The spindle of a hand valve turns with the knob and pushes a sliding stem 6.35 mm. Heights are from the face that pushes.
- Stem end: a bronze swivel nut, 12 mm long with a 5.1 mm bore, hangs below that face with 0.15 mm of play, on a 1 mm washer (5.3 mm bore) and a 0.7 mm E-clip for a 4 mm groove.
- Drive: a fixed bronze bush with a 3/8-16 UNC thread 14.5 mm long, starting at 8.5 mm when shut and 2 mm when open. Its lower face is the open stop. Below it is a 15 mm hexagon bore.
- Knob: its underside is at 23.9 mm, with a 7 mm bore, 21 mm deep to the drill's point, and an M6 set screw 7 mm up.
- Up to 5 N m by hand and 4.2 kN of thrust.
- Greased, in air, baked at 200 °C. 300 a year.

Thrust and torque both pass through a slim spindle, so it is 17-4PH bar, bought already aged and turned in one piece. Being hard, it also runs well in bronze.

The collar is 11.5 mm across and 2 mm thick. Its underside pushes the nut, and its top meets the bush as the open stop. The 5 mm journal below is 15.35 mm long, which holds nut, washer and clip with the 0.15 mm of play.

Between collar and thread a relief, 7.4 mm across and 3.2 mm long, lets the threading tool run out. It is the thinnest section under full thrust: 4.2 kN on 43 mm² is 98 MPa. With the valve open the relief takes up part of the bush, and 11.3 mm of thread is still engaged.

The knob sits on a 6.96 mm shank 17 mm long, with an 8 mm flat for the set screw, so the knob can't slip round.

CAD program (FreeCAD, mm):

```python
"""Drive screw; heights from the tip of its journal, 15.35 mm below the face that pushes.

Names that end in _Z are heights in the whole valve.
"""

import FreeCAD as App
import Part
from FreeCAD import Vector

EDGE = 0.2
LEAD_IN = 0.4
FLANGE_Z = 65.5
FLANGE_T = 6.5
NIP = 0.15  # gap between the valve's flange and the bonnet, which holds the bush
BONNET_T = 9.2
BONNET_Z = FLANGE_Z + FLANGE_T + NIP
THREAD_D, PITCH = 9.525, 25.4 / 16  # 3/8-16 UNC
TURNS_TO_OPEN = 1.5
BUSH_THREAD_L = 14.5
GUIDE_DEPTH = 20
BUSH_L = GUIDE_DEPTH + BUSH_THREAD_L
BUSH_Z = BONNET_Z + BONNET_T - BUSH_L
NUT_L = 12
JOURNAL_D, COLLAR_D, COLLAR_T, END_PLAY = 5, 11.5, 2, 0.15
WASHER_T = 1
CLIP_T = 0.7
CLIP_GROOVE = 4
CLIP_GROOVE_W = 0.75
CLIP_H = 1.5
JOURNAL_L = CLIP_H + CLIP_T + WASHER_T + END_PLAY + NUT_L
COLLAR_TOP = JOURNAL_L + COLLAR_T
SCREW_Z = BUSH_Z + GUIDE_DEPTH - TURNS_TO_OPEN * PITCH - COLLAR_TOP
KNOB_Z = 86.4
KNOB_BORE = 7
SET_H = 7
RELIEF_D, RELIEF_W, THREAD_CHAMFER = 7.4, 3.2, 1
SHANK_D, SHANK_L, SHANK_FLAT, FLAT_L = KNOB_BORE - 0.04, 17, 2.5, 8
THREAD_TOP = KNOB_Z - SCREW_Z
SCREW_L = THREAD_TOP + SHANK_L


def boss(d, start, end):
    """A cylinder on the axis, between two heights."""
    return Part.makeCylinder(d / 2, end - start, Vector(0, 0, start))


def rims(shape, d, *heights):
    """The circular edges of one diameter at the given heights."""
    circles = [e for e in shape.Edges if isinstance(e.Curve, Part.Circle)]
    return [e for e in circles for z in heights if abs(2 * e.Curve.Radius - d) + abs(e.Curve.Center.z - z) < 1e-4]


screw = boss(JOURNAL_D, 0, CLIP_H).multiFuse([
    boss(CLIP_GROOVE, CLIP_H, CLIP_H + CLIP_GROOVE_W),
    boss(JOURNAL_D, CLIP_H + CLIP_GROOVE_W, JOURNAL_L),
    boss(COLLAR_D, JOURNAL_L, COLLAR_TOP),
    boss(RELIEF_D, COLLAR_TOP, COLLAR_TOP + RELIEF_W),
    boss(THREAD_D, COLLAR_TOP + RELIEF_W, THREAD_TOP),
    boss(SHANK_D, THREAD_TOP, SCREW_L),
]).removeSplitter()
screw = screw.makeChamfer(THREAD_CHAMFER, rims(screw, THREAD_D, THREAD_TOP))
screw = screw.makeChamfer(LEAD_IN, rims(screw, JOURNAL_D, 0) + rims(screw, SHANK_D, SCREW_L))
screw = screw.makeChamfer(EDGE, rims(screw, COLLAR_D, JOURNAL_L, COLLAR_TOP))
flat = Part.makeBox(  # flat for the set screw
    SHANK_D, SHANK_D, FLAT_L, Vector(SHANK_FLAT, -SHANK_D / 2, THREAD_TOP + SET_H - FLAT_L / 2)
)

result = screw.cut(flat)
Part.show(result)
```
